Background: a stabilised camera mount hangs from a drone's nose on four soft silicone dampers. This bracket holds the dampers' upper ends. It lies on the drone's top deck.

Places are from the centreline at the rear fixing screws, forward positive:
- M3 fixings at (±19.5, 0) and (±25, 36).
- Dampers at (±33, 19) and (±33, 68). Each has a 7.5 mm neck with a 2 mm groove, and a body 14 mm across that bears from below.
- The deck, 2 mm FR4, ends by 9 mm, save for two prongs 10.5 mm wide that run on under the front fixings. Nothing else holds these fixings up.
- Autopilot leads rise from 31 mm behind the datum.
- At a hard landing the front damper pair pulls down with 50 N, the rear pair with 35 N.
- Yearly need: 150.

The dampers' grooves ask for a 2 mm sheet with 7.5 mm holes, so this is a flat laser-cut plate. I choose 5052, tumbled so that the hole edges don't cut the silicone, then anodised.

Each damper sits in a rounded ear 15 mm across, which backs the whole 14 mm body. Away from the ears the plate is only 50 to 58 mm wide.

The front fixings only join the plate to the tips of the deck's prongs, so it bends from where the deck ends, at 9 mm. The front dampers pull 59 mm beyond that and the rear ones 10 mm, which makes 50 × 59 + 35 × 10 = 3,300 N mm. The section there runs through the 27 mm eye, and 29 mm of width remains: 3,300 / 19.3 = 171 MPa if the plate bent alone. The prongs bend with it, 21 mm of FR4 at about 20 GPa beside 29 mm of aluminium at 70 GPa, and leave it 83% of that: 142 MPa. 5052-H32 yields at 160 MPa or more, so the plate holds, but with little to spare. Through the front bolt holes and an arc slot between them only 25 mm remains, but the moment is down to 50 × 32 = 1,600 N mm: 1,600 / 16.7 = 96 MPa.

The rear edge ends 30 mm behind the datum, just short of the leads. A 27 mm eye and six 4 mm holes are cut as well. The four fixing holes are 3.2 mm.

CAD program (FreeCAD, mm):

```python
"""Nose plate. Forward is -y, and the rear fixings lie at y = -79; the underside is z = 0."""

import math

import FreeCAD as App
import Part
from FreeCAD import Vector

SIDES = (1, -1)
M2 = 2
M25 = 2.5
M3 = 3
M4 = 4
CLEAR = {M2: 2.4, M25: 2.9, M3: 3.2, M4: 4.5}
NOSE_T, NOSE_BACK, NOSE_FRONT, NOSE_HALF = 2, -49, -148, (25, 28)
NOSE_EYE, NOSE_EYE_Y, NOSE_ARC, NOSE_HOLE = 27, -92, (24.5, 6, 25), 4
NOSE_HOLES = [(x, y) for x in (-13, 0, 13) for y in (-62, -135)]
NOSE_POST, NOSE_BOLT = (19.5, -79), (25, -115)
DAMPER_X = 33
DAMPER_YS = (-98, -147)
DAMPER_HOLE = 7.5
EAR_D = 15
GIMBAL_Y = sum(DAMPER_YS) / 2


def both_sides(points):
    return [(side * x, y) for side in SIDES for x, y in points]


def symmetric(half):
    return [*half, *[(-x, y) for x, y in reversed(half)]]


NOSE_POSTS, NOSE_BOLTS = both_sides([NOSE_POST]), both_sides([NOSE_BOLT])
DAMPERS = both_sides([(DAMPER_X, y) for y in DAMPER_YS])


def line(a, b):
    return Part.LineSegment(a, b).toShape()


def arc_through(a, b, c):
    return Part.Arc(a, b, c).toShape()


def prism(edges):
    """The plate's thickness of a closed outline."""
    return Part.Face(Part.Wire(edges)).extrude(Vector(0, 0, NOSE_T))


def rounded(points, radius):
    """The outline of a polygon with all its corners rounded."""
    corners = [Vector(x, y, 0) for x, y in points]
    arcs = []
    for i, corner in enumerate(corners):
        before = (corners[i - 1] - corner).normalize()
        after = (corners[(i + 1) % len(corners)] - corner).normalize()
        half = before.getAngle(after) / 2
        reach = radius / math.tan(half)
        middle = corner + (before + after).normalize() * (radius / math.sin(half) - radius)
        arcs.append((corner + before * reach, middle, corner + after * reach))
    edges = []
    for i, points_on_arc in enumerate(arcs):
        edges.append(arc_through(*points_on_arc))
        edges.append(line(points_on_arc[2], arcs[(i + 1) % len(arcs)][0]))
    return edges


def slot(a, b, width):
    """The outline of a straight slot between the centres of its ends."""
    along = (b - a).normalize() * (width / 2)
    across = Vector(-along.y, along.x, 0)
    return [
        line(a - across, b - across),
        arc_through(b - across, b + along, b + across),
        line(b + across, a + across),
        arc_through(a + across, a - along, a - across),
    ]


def arc_slot(center, radius, width, start, end):
    """The outline of a slot along an arc, with round ends."""
    def at(r, angle):
        a = math.radians(angle)
        return center + Vector(r * math.cos(a), r * math.sin(a), 0)

    def tangent(angle):
        a = math.radians(angle)
        return Vector(-math.sin(a), math.cos(a), 0)

    inner, outer, middle = radius - width / 2, radius + width / 2, (start + end) / 2
    return [
        arc_through(at(outer, start), at(outer, middle), at(outer, end)),
        arc_through(at(outer, end), at(radius, end) + tangent(end) * (width / 2), at(inner, end)),
        arc_through(at(inner, end), at(inner, middle), at(inner, start)),
        arc_through(at(inner, start), at(radius, start) - tangent(start) * (width / 2), at(outer, start)),
    ]


def holes(points, diameter):
    return [Part.makeCylinder(diameter / 2, NOSE_T, Vector(x, y, 0)) for x, y in points]


arc, wide, spread = NOSE_ARC
plate = prism(rounded(symmetric([(NOSE_HALF[1], NOSE_FRONT), (NOSE_HALF[1] + 1, NOSE_BOLT[1]), (NOSE_HALF[0], NOSE_BACK)]), 4))

ears = []
for x, y in DAMPERS:
    outer_end = Vector(x, y, 0)
    inner_end = outer_end + Vector(-x * 0.15, (GIMBAL_Y - y) * 0.12, 0) * 2
    ears.append(prism(slot(outer_end, inner_end, EAR_D)))
plate = plate.multiFuse(ears).removeSplitter()

cutters = [
    *holes(DAMPERS, DAMPER_HOLE),
    *holes([(0, NOSE_EYE_Y)], NOSE_EYE),
    prism(arc_slot(Vector(0, NOSE_EYE_Y, 0), arc, wide, -90 - spread, -90 + spread)),
    *holes(NOSE_HOLES, NOSE_HOLE),
    *holes(NOSE_POSTS + NOSE_BOLTS, CLEAR[M3]),
]
plate = plate.cut(cutters)

result = plate
Part.show(result)
```
